At a robot's shoulder, an 8 kg servo motor lies on its side and must be held 62 mm out from the gearbox ring. From the ring's face as datum, there is a 76 mm bore on the axis and four M8 threads, 18 mm deep, on a 145 mm circle. The motor has a 130 mm square frame, a pilot 110 mm across and 5 mm high, and 9 mm holes in its corners on the same 145 mm circle and at the same angles. A rotating 40 mm sleeve runs on the axis from 3 to 55 mm out. Grease must stay on the gearbox side, dust and splashes outside. The motor reacts with about 10 N m, and its weight hangs roughly 145 mm from the ring. We need 200 a year.

The weight gives 8 × 9.81 × 0.145 = 11 N m of bending, little for a body this wide. The 62 mm length decides the process: milled from solid, over half the block would become chips, so it is sand-cast in A356 and machined on its seats.

Ring and motor share one bolt circle, so four long screws pass through motor and adapter into the ring. Four ribs at the corners carry their 9 mm holes; with the draft, at least 3.5 mm of wall remains beside each. Between the ribs the body is a round neck, 128 mm across, around a 102 mm room.

A 75.96 mm spigot and a 110 mm seat centre the two sides. The floor near the ring holds a 40 × 62 × 7 lip seal, and an O-ring groove round the spigot seals the face.

The part in FreeCAD (millimetres):

```python
"""J2 motor adapter."""

import math
import FreeCAD as App
import Part
from FreeCAD import Vector

STOCK = 2.5  # on cast faces that are machined
LEAD = 0.5  # lead-in chamfers
SLIP = 0.04  # taken off a spigot
CLEAR = {3: 3.4, 4: 4.5, 5: 5.5, 6: 6.6, 8: 9, 10: 11}
GROOVE = (2.65, 1.5)  # of an O-ring's groove, width and depth


def sin(angle):
    return math.sin(math.radians(angle))


def cos(angle):
    return math.cos(math.radians(angle))


def tan(angle):
    return math.tan(math.radians(angle))


def polar(r, angle):
    return r * cos(angle), r * sin(angle)


def ring(d, count, start=0):
    """Places on a bolt circle."""
    return [polar(d / 2, start + 360 * k / count) for k in range(count)]


def outline(arcs, z):
    """A closed wire at height z through arcs (centre, radius, start angle, end angle), with lines across the gaps."""
    edges, ends = [], []
    for (u, v), r, start, end in arcs:
        points = [Vector(u + r * cos(a), v + r * sin(a), z) for a in (start, (start + end) / 2, end)]
        edges.append(Part.Arc(*points).toShape())
        ends.append((points[0], points[2]))
    path = []
    for k, edge in enumerate(edges):
        path.append(edge)
        here, there = ends[k][1], ends[(k + 1) % len(ends)][0]
        if here.distanceToPoint(there) > 1e-5:
            path.append(Part.LineSegment(here, there).toShape())
    return Part.Wire(path)


def edges_at(shape, z):
    """The edges that lie at height z."""
    return [e for e in shape.Edges if all(abs(v.Z - z) < 1e-5 for v in e.Vertexes)]


def disc(d, z, height):
    return Part.makeCylinder(d / 2, height, Vector(0, 0, z))


def bore(z, d, depth):
    """A machined round recess with a lead-in, down from height z."""
    return [disc(d, z - depth, depth), Part.makeCone(d / 2, d / 2 + LEAD, LEAD, Vector(0, 0, z - LEAD))]


J2_MOTOR_FRAME, J2_MOTOR_PILOT, J2_MOTOR_PILOT_H, J2_MOTOR_PCD = 130, 110, 5, 145
LARGE_SEAT = 28  # the face of the case's flange that is screwed down
LARGE_MOTOR_Z = 145
SLEEVES = {19: (35, 52), 22: (40, 62)}  # by motor shaft: the input gear's sleeve, and the outside of its seal

RING_Y = (-30, 25)
J2_Y = RING_Y[0] - LARGE_SEAT  # the J2 reducer's output face
RING_THROAT = 76
ADAPTER_SPIGOT = 5
J2_ADAPTER_H = J2_Y + LARGE_MOTOR_Z - RING_Y[1]
J2_ADAPTER_D, J2_ADAPTER_T, J2_ADAPTER_CORNER, J2_ADAPTER_RIB = 128, 12, 12, 17
J2_ADAPTER_FLOOR, J2_ADAPTER_SEAL_Z = 22, 14
J2_ADAPTER_ROOM = 102
J2_ADAPTER_O_RING = RING_THROAT + 6
J2_ADAPTER_BORE = SLEEVES[22][0] + 8

top = J2_ADAPTER_H + STOCK
flange_z = J2_ADAPTER_H - J2_ADAPTER_T
neck_z = flange_z + 3


def square(z):
    """The motor flange's section at height z, with 1 degree of draft."""
    a, b = J2_MOTOR_FRAME / 2, J2_MOTOR_FRAME / 2 - J2_ADAPTER_CORNER
    u, v = a - 4, b - 4 * tan(22.5)
    r = 4 - (top - z) * tan(1)
    arcs = []
    for turn, (x, y) in enumerate(((u, v), (-v, u), (-u, -v), (v, -u))):
        arcs.append(((x, y), r, 90 * turn, 90 * turn + 45))
        x, y = ((v, u), (-u, v), (-v, -u), (u, -v))[turn]
        arcs.append(((x, y), r, 90 * turn + 45, 90 * turn + 90))
    return outline(arcs, z)


def neck(z):
    """The neck's section at height z, round with four ribs for the screws, with 1 degree of draft."""
    inset = (neck_z - z) * tan(1)
    r, rib = J2_ADAPTER_D / 2, (J2_ADAPTER_RIB + 1) / 2
    f = math.degrees(math.asin((rib + 4) / (r + 4)))
    arcs = []
    for w in (45, 135, 225, 315):
        arcs += [
            ((0, 0), r - inset, w - 90 + f, w - f),
            (polar(r + 4, w - f), 4 + inset, w - f + 180, w + 90),
            (polar(J2_MOTOR_PCD / 2, w), rib - inset, w - 90, w + 90),
            (polar(r + 4, w + f), 4 + inset, w - 90, w + f - 180),
        ]
    return outline(arcs, z)


flange = Part.makeLoft([square(J2_ADAPTER_H), square(flange_z)], True, True)
flange = flange.makeFillet(2, edges_at(flange, flange_z))

spigot = disc(RING_THROAT - SLIP, -ADAPTER_SPIGOT, ADAPTER_SPIGOT)
spigot = spigot.makeChamfer(LEAD, edges_at(spigot, -ADAPTER_SPIGOT))

adapter = flange.fuse(Part.makeLoft([neck(neck_z), neck(0)], True, True)).fuse(spigot).removeSplitter()

room_z = J2_ADAPTER_FLOOR + STOCK
room = Part.makeCone(J2_ADAPTER_ROOM / 2, J2_ADAPTER_ROOM / 2 + 1.5, top - room_z, Vector(0, 0, room_z))
room = room.makeFillet(6, edges_at(room, room_z))
adapter = adapter.cut(room)

# O-ring groove around the spigot
groove_d = J2_ADAPTER_O_RING - 0.5
adapter = adapter.cut(disc(groove_d + 2 * GROOVE[0], 0, GROOVE[1]).cut(disc(groove_d, 0, GROOVE[1])))

cutters = [disc(SLEEVES[22][1] + 14, J2_ADAPTER_FLOOR, 3 * STOCK)]
cutters += bore(J2_ADAPTER_H, J2_MOTOR_PILOT, J2_MOTOR_PILOT_H + 1)
cutters += bore(J2_ADAPTER_FLOOR, SLEEVES[22][1], J2_ADAPTER_FLOOR - J2_ADAPTER_SEAL_Z)
cutters.append(disc(J2_ADAPTER_BORE, -ADAPTER_SPIGOT, J2_ADAPTER_FLOOR))
for u, v in ring(J2_MOTOR_PCD, 4, 45):
    cutters.append(Part.makeCylinder(CLEAR[8] / 2, J2_ADAPTER_H + 2, Vector(u, v, -1)))
for cutter in cutters:
    adapter = adapter.cut(cutter)

result = adapter.removeSplitter()
Part.show(result)
```
